Please design the horizontal plate that carries a tire changer's helper arm off the machine's side. Datum: the column's axis, x and y in mm.

A 20 mm upright plate stands on it over x −220 to −25, y 110 to 130, and is bolted to the machine. Two 10 mm ribs, at x −168 to −158 and −41 to −31, run forward from it to y 66. The column's 15 mm foot lies on top. It has 11 mm clearance holes at (52, −1), (5, 55), (−66, 80) and (−135, 80), M10 threads at (−112, −34) and (−62, −34), and a 16 mm drain at the origin. An air cylinder stands 2 mm above the foot over x −135 to −45, y ±45.

Worst load: 2.35 kN upward, 1,000 mm out from (−90, 0) toward −y. The workshop is wet. 1,500 a year.

The load bends the shelf where it meets the upright plate, 1,110 mm from the force. There the shelf is 195 mm wide. At 20 mm thick, 2,350 × 1,110 / (195 × 20²/6) = 200 MPa before the ribs help; at 12 mm it would pass 550 MPa. So it is 20 mm S355, which also welds well to the plate and ribs.

It is laser-cut, then drilled and tapped. Four M10 threads take bolts from above through the foot. The other two fixings lie under the cylinder, where no screw head fits, so they go in from below: 11 mm holes with 22.4 mm countersinks keep the heads flush. A 16 mm hole carries on the column's drain.

The outline follows the fixings, with no hole centre nearer than 17 mm to an edge. Powder coat follows welding, with the threads masked.

The part in FreeCAD (millimetres):

```python
"""Bracket shelf."""

import FreeCAD as App
import Part
from FreeCAD import Vector

BRACKET_T = 20
BRACKET_BACK = 130
BRACKET_X = (-220, -25)
BRACKET_FLAT = [(BRACKET_X[1], 95), (20, 72), (76, 22), (76, -18), (40, -18), (-50, -58), (-128, -58), (-160, 10), (BRACKET_X[0], 90)]
DRAIN_D = 16
FOOT_BOLTS = [(52, -1), (5, 55), (-66, 80), (-135, 80)]
FOOT_SCREWS, SCREW_SINK = [(-112, -34), (-62, -34)], 22.4  # countersunk from below

outline = [Vector(x, y, 0) for x, y in BRACKET_FLAT + [(x, BRACKET_BACK) for x in BRACKET_X]]
plate = Part.Face(Part.makePolygon(outline + outline[:1])).extrude(Vector(0, 0, BRACKET_T))

holes = [Part.makeCylinder(5, BRACKET_T, Vector(x, y, 0)) for x, y in FOOT_BOLTS]
holes.append(Part.makeCylinder(DRAIN_D / 2, BRACKET_T))
for x, y in FOOT_SCREWS:
    holes.append(Part.makeCylinder(11 / 2, BRACKET_T, Vector(x, y, 0)))
    holes.append(Part.makeCone(SCREW_SINK / 2, 0, SCREW_SINK / 2, Vector(x, y, 0)))

result = plate
for hole in holes:
    result = result.cut(hole)
Part.show(result)
```
